Five stacked decks of a rotary switch each hold one of these cams, which opens and releases two contacts. Positions are taken from the axis, and back from the deck's front face.

- Bearing: an 8.3 mm hole through the 1.8 mm deck floor. The next deck starts at 13 mm.
- Followers: above and below the axis, 2.4 mm wide, pressing inward with up to 8 N in a plane 5.8 mm back. At radius 7.5 mm a contact is open; 2 mm further in it is closed, and the cam must then stand 0.5 mm clear.
- OFF holds both out. Seen from the front, 60° anticlockwise releases the upper one, 60° clockwise the lower; never both.
- Drive: a wheel ahead has a 5.2 mm socket, 2.95 mm deep, with five 1.5 mm slots at 60° steps, 7.2 mm across; the right-hand one is missing. Each cam drives the next, with up to 0.4 N m at the first.
- The last cam's rear runs on a 4.9 mm pin, 2.8 mm long.
- Live screws come within 8.8 mm of the axis: 5.5 mm clearance, flame-retardant.
- 500,000 a year.

The two contacts must never close together, and the drive has to pass live screws. A 5 mm steel shaft would have corners at 3.4 mm, leaving 8.8 - 3.4 = 5.4 mm, under the 5.5 asked. So the cams themselves are the shaft, moulded in PA6 V0, an insulator that slides well.

- **One low zone:** it spans about 132° with its flanks and roundings. The followers are 180° apart, so it cannot lie under both.
- **Radii 7.5 and 4.9 mm:** the drop of 2.6 mm is 2 mm of contact travel plus 0.6 mm clear for wear.
- **Disc, 3 mm thick:** centred 5.8 mm back, it pushes in the plane of the followers' load, so they are not tilted.
- **Hub, 9.6 mm:** just inside the low radius, so the followers miss it.
- **Splined plug and socket:** one shape serves all five decks. The missing tooth allows one position only, and the teeth fit the slots without play, so the decks switch together. Each tooth carries 400 / (5 x 3) = 27 N.
- **Bore right through:** it keeps the hub's wall near 2.5 mm.

The model, in OpenSCAD:

```openscad
// Cam. One low zone: it lies under the upper follower at one ON and under the lower one at the other.
// z points back from the deck's front face; seen from the front, x points right and y down.

$fn = 96;

DRAFT = 0.6;  // degrees, on moulded walls
LEAN = tan(DRAFT);
PLAY = 0.15;  // a side, in bearings, and between moulded walls and what they hold
SLIP = 0.1;  // a side, round the plug in its socket, but not on the teeth's flanks
LEAD_IN = 0.3;  // on ends that are plugged in
PITCH = 13;
FLOOR = 1.8;
SCREW_Z = 8.8;
CAM_HIGH = 7.5;
CAM_LOW = 4.9;
CAM_T = 3;
CAM_R = 1.5;
FLANK = [29, 52];  // angles from OFF; on the way back to it a contact is 1.9 open at 30, where the switch snaps over
CAM_HUB = 9.6;
CAM_JOURNAL = 8;
CAM_BORE = 2.8;
SPLINE_ROOT = 5;
SPLINE_TIP = 7;
SPLINE_W = 1.5;
SPLINES = 6;
PLUG_L = 2.8;
TERMINAL_W = 11.2;
BRIDGE_W = 5.2;
CONTACT_Z = SCREW_Z - (TERMINAL_W - BRIDGE_W) / 2;  // deep in the deck, for 6.3 of creepage through its seam
eps = 0.01;

disc_z = CONTACT_Z - CAM_T / 2;
length = PITCH - PLAY;

function point(r, angle) = [r * sin(angle), r * cos(angle)];

function arc(r, start, end, n) = [for (i = [0:n]) point(r, start + (end - start) * i / n)];

// Centre of the circle through three points
function centre(a, b, c) =
    let (d = 2 * (a.x * (b.y - c.y) + b.x * (c.y - a.y) + c.x * (a.y - b.y)))
    [(a * a) * (b.y - c.y) + (b * b) * (c.y - a.y) + (c * c) * (a.y - b.y),
     (a * a) * (c.x - b.x) + (b * b) * (a.x - c.x) + (c * c) * (b.x - a.x)] / d;

// The points between the ends of an arc from a through b to c
function flank(a, b, c, n) =
    let (m = centre(a, b, c), u = a - m, v = c - m,
         pts = arc(norm(u), atan2(u.x, u.y), atan2(v.x, v.y), n))
    [for (i = [1:n - 1]) m + pts[i]];

module profile() {
    half = concat(
        arc(CAM_HIGH, -90, FLANK[0], 48),
        flank(point(CAM_HIGH, FLANK[0]),
              point((CAM_HIGH + CAM_LOW) / 2, (FLANK[0] + FLANK[1]) / 2),
              point(CAM_LOW, FLANK[1]), 16),
        arc(CAM_LOW, FLANK[1], 90, 16));
    other = [for (i = [len(half) - 2:-1:1]) [half[i].x, -half[i].y]];
    offset(r = CAM_R) offset(delta = -CAM_R)
        offset(r = -CAM_R) offset(delta = CAM_R)
            polygon(concat(half, other));
}

module tooth(grow = 0) {
    translate([0, -SPLINE_W / 2]) square([SPLINE_TIP / 2 + grow, SPLINE_W]);
}

// One tooth is left out, so that a cam fits one way only; the flanks are a push fit, without backlash.
module each_tooth() {
    for (i = [1:SPLINES - 1]) rotate(i * 360 / SPLINES) children();
}

module spline(grow = 0) {
    circle(SPLINE_ROOT / 2 + grow);
    each_tooth() tooth(grow);
}

// A convex prism down from z = 0, with a chamfer round its lower end
module plugged() {
    translate([0, 0, eps]) mirror([0, 0, 1]) hull() {
        linear_extrude(PLUG_L + eps - LEAD_IN) children();
        linear_extrude(PLUG_L + eps) offset(delta = -LEAD_IN) children();
    }
}

module hub(h) {
    cylinder(h = h, r1 = CAM_HUB / 2, r2 = CAM_HUB / 2 - h * LEAN);
}

difference() {
    union() {
        translate([0, 0, disc_z]) linear_extrude(CAM_T) profile();
        translate([0, 0, CONTACT_Z]) {
            hub(length - CONTACT_Z);
            mirror([0, 0, 1]) hub(CONTACT_Z - FLOOR - PLAY);
        }
        cylinder(h = FLOOR + PLAY + eps, r = CAM_JOURNAL / 2);
        plugged() circle(SPLINE_ROOT / 2);
        each_tooth() plugged() tooth();
    }

    // socket for the next cam's spline
    translate([0, 0, length - PLUG_L - PLAY])
        linear_extrude(PLUG_L + PLAY + eps) spline(SLIP);

    // coring
    translate([0, 0, FLOOR])
        cylinder(h = length - FLOOR,
                 r1 = SPLINE_ROOT / 2 - PLAY - (length - FLOOR) * LEAN,
                 r2 = SPLINE_ROOT / 2 - PLAY);

    // bore
    translate([0, 0, -PLUG_L - eps])
        cylinder(h = FLOOR + PLUG_L + 2 * eps,
                 r1 = CAM_BORE / 2 - (FLOOR + PLUG_L) * LEAN,
                 r2 = CAM_BORE / 2);
}
```
